For 100 tool changers a year, fourteen spring contacts must be wired to a plug connector in a cavity of 42 × 48 mm with 10.5 mm corners, at 24 V and up to 5 A a way. From the cavity's centre, the contacts' 1 mm solder tails stand in rows of 5, 4 and 5 along its length, at 6.4 mm pitch with the rows 3.7 mm apart. The connector has two rows of seven 0.9 mm pins at 3 mm pitch, centred 19 mm toward one end, and two 0.9 mm pegs 12 mm each side, 2.44 mm nearer the centre. Two M4 screws, 15.5 mm each side of the centre, clamp the piece against 6 mm steel spacers.

Fourteen crossing wires in so small a cavity would be slow to solder and hard to test. An etched board replaces them: high-Tg FR4, 1.6 mm thick, with two layers of 3 oz copper for 5 A a way. Its heating with all ways loaded is still to be tested.

The outline is 41 × 47 mm, 0.5 mm clear of the cavity all round. The contact tails get 1.2 mm holes, because fourteen pressed-in tails never stand quite true. The connector's pins and pegs get 1.02 mm. Between neighbouring tail holes at least 3.7 mm of board is left for tracks. The two 4.3 mm screw holes are smaller than the spacers, so the board is gripped between spacer and screw, and the contacts' solder joints don't carry the pull of the plug.

The part in CadQuery (millimetres):

```python
"""Contact board."""

import cadquery as cq

FLANGE_PLAY = 0.5
BLOCK_SCREW_SIDE = 15.5
CAVITY_WIDTH = 42
CAVITY_LENGTH = 48
CAVITY_R = 10.5
CONTACT_PITCH = 6.4
ROW_PITCH = 3.7
CONTACTS = [(side * ROW_PITCH, (4 - k) * CONTACT_PITCH / 2) for k in range(9) for side in ((0,) if k % 2 else (-1, 1))]
BOARD_THICK, BOARD_SCREW_HOLE, TAIL_HOLE, PIN_HOLE = 1.6, 4.3, 1.2, 1.02
HEADER_BACK = 19
HEADER_PITCH = 3
HEADER_COLUMNS = 7
PEG_SIDE = 12
PEG_FRONT = 2.44
HEADER_PINS = [((k - HEADER_COLUMNS // 2) * HEADER_PITCH, row * HEADER_PITCH / 2) for row in (-1, 1) for k in range(HEADER_COLUMNS)]
HEADER_PEGS = [(way * PEG_SIDE, PEG_FRONT) for way in (-1, 1)]

board = (
    cq.Workplane("XY")
    .box(
        CAVITY_WIDTH - 2 * FLANGE_PLAY,
        CAVITY_LENGTH - 2 * FLANGE_PLAY,
        BOARD_THICK,
        centered=(True, True, False),
    )
    .edges("|Z")
    .fillet(CAVITY_R - FLANGE_PLAY)
    .faces(">Z")
    .workplane(origin=(0, 0, 0))
    .pushPoints(CONTACTS)
    .hole(TAIL_HOLE)
    .faces(">Z")
    .workplane(origin=(0, -HEADER_BACK, 0))
    .pushPoints(HEADER_PINS + HEADER_PEGS)
    .hole(PIN_HOLE)
    .faces(">Z")
    .workplane(origin=(0, 0, 0))
    .pushPoints([(-BLOCK_SCREW_SIDE, 0), (BLOCK_SCREW_SIDE, 0)])
    .hole(BOARD_SCREW_HOLE)
)

result = board
```
